- Drives a 1.1 t medical gantry along a floor rack.
- Rack: module 2, 20 degrees, 20 wide, hardened. It lies 24 to 44 mm from the gearbox flange.
- Shaft: 16 diameter, ends 44 mm from the flange, key 5 wide, M5 thread in its end for a screw with a 20 mm washer.
- Gearbox torque: 29 N m rated, 58 N m peak.
- Thrust needed at the rack: 1150 N rated, 2300 N peak, at 30 mm/s, over 1740 mm, both ways.
- A hood leaves 58 mm across for the wheel. The shaft's height above the rack will be set to suit it.
- Indoors, greased, some floor dust.
- Yearly need: 40.

Torque and thrust settle the size: 29 N m / 1150 N gives a pitch radius of 25 mm at most. With module 2 that is 25 teeth. The tip circle is 54 mm, which leaves 2 mm all round in the hood.

The face is 20 mm wide, the full width of the rack. At peak thrust the tooth sees 2300 / (20 x 2) = 58 MPa, or about 155 MPa with a form factor of 2.7. Wear against a hardened rack matters more than strength, so the wheel is 42CrMo4, turned, hobbed and hardened.

The bore is ground after hardening, to 16 mm, so that the teeth run true to the shaft. A broached keyway, 5 wide, carries the torque in both directions. Between its top and the tooth roots, 12 mm of steel remain. Both faces are flat: a tight bore and the end washer keep the wheel in place, so it needs no hub or set screw.

The model, in FreeCAD:

```python
"""Travel pinion. z = 0 is its face toward the gearbox, 24 mm from the flange."""

import math
import FreeCAD as App
import Part
from FreeCAD import Vector


def polar(radius, angle):
    return Vector(radius * math.cos(math.radians(angle)), radius * math.sin(math.radians(angle)), 0)


TRAVEL_SHAFT = 16
SERVO_KEY = 5
BACKLASH = 0.15
RACK_MODULE = 2
RACK_W = 20
TRAVEL_TEETH = 25


def radius_arc(start, end, radius):
    """The short arc between two points, bulging to the left if the radius is positive."""
    chord = end - start
    sagitta = abs(radius) - math.sqrt(radius ** 2 - (chord.Length / 2) ** 2)
    left = Vector(-chord.y, chord.x, 0).normalize()
    middle = (start + end) * 0.5 + left * math.copysign(sagitta, radius)
    return Part.Arc(start, middle, end).toShape()


def gear_outline(module, teeth):
    """Involute teeth of 20 degrees, one of them on +x."""
    pitch = module * teeth / 2
    base, tip, root = pitch * math.cos(math.radians(20)), pitch + module, pitch - 1.25 * module
    involute = lambda r: math.tan(math.acos(base / r)) - math.acos(base / r)
    half = lambda r: math.degrees((math.pi * module - BACKLASH) / (4 * pitch) + involute(pitch) - involute(max(r, base)))
    start, fillet_r = max(base, root), 0.38 * module * (base > root)
    neck = half(root) * start / (root + fillet_r)
    foot = neck + math.degrees(0.85 * fillet_r / root)
    flank = [start + (tip - start) * k for k in (0, 0.08, 0.25, 0.5, 0.75, 1)]
    tooth = []
    for side in (-1, 1):
        curve = Part.BSplineCurve()
        curve.interpolate([polar(r, side * half(r)) for r in flank])
        tooth.append(curve.toShape())
        if start > root:
            tooth.append(Part.makeLine(polar(root + fillet_r, side * neck), polar(start, side * half(start))))
            tooth.append(radius_arc(polar(root + fillet_r, side * neck), polar(root, side * foot), side * fillet_r))
    tooth.append(Part.Arc(polar(tip, -half(tip)), Vector(tip, 0, 0), polar(tip, half(tip))).toShape())
    tooth.append(Part.Arc(polar(root, foot), polar(root, 180 / teeth), polar(root, 360 / teeth - foot)).toShape())
    edges = [edge.rotated(Vector(0, 0, 0), Vector(0, 0, 1), k * 360 / teeth) for k in range(teeth) for edge in tooth]
    return Part.Face(Part.Wire(Part.sortEdges(edges)[0]))


def keyway_top(d, key):
    return d / 2 + 0.4 * key + 0.3


def keyway(d, key, z0, z1):
    """DIN 6885 keyway in a hub, toward +x."""
    return Part.makeBox(keyway_top(d, key), key, z1 - z0, Vector(0, -key / 2, z0))


pinion = gear_outline(RACK_MODULE, TRAVEL_TEETH).extrude(Vector(0, 0, RACK_W))
pinion = pinion.cut(Part.makeCylinder(TRAVEL_SHAFT / 2, RACK_W))
pinion = pinion.cut(keyway(TRAVEL_SHAFT, SERVO_KEY, 0, RACK_W))

result = pinion
Part.show(result)
```
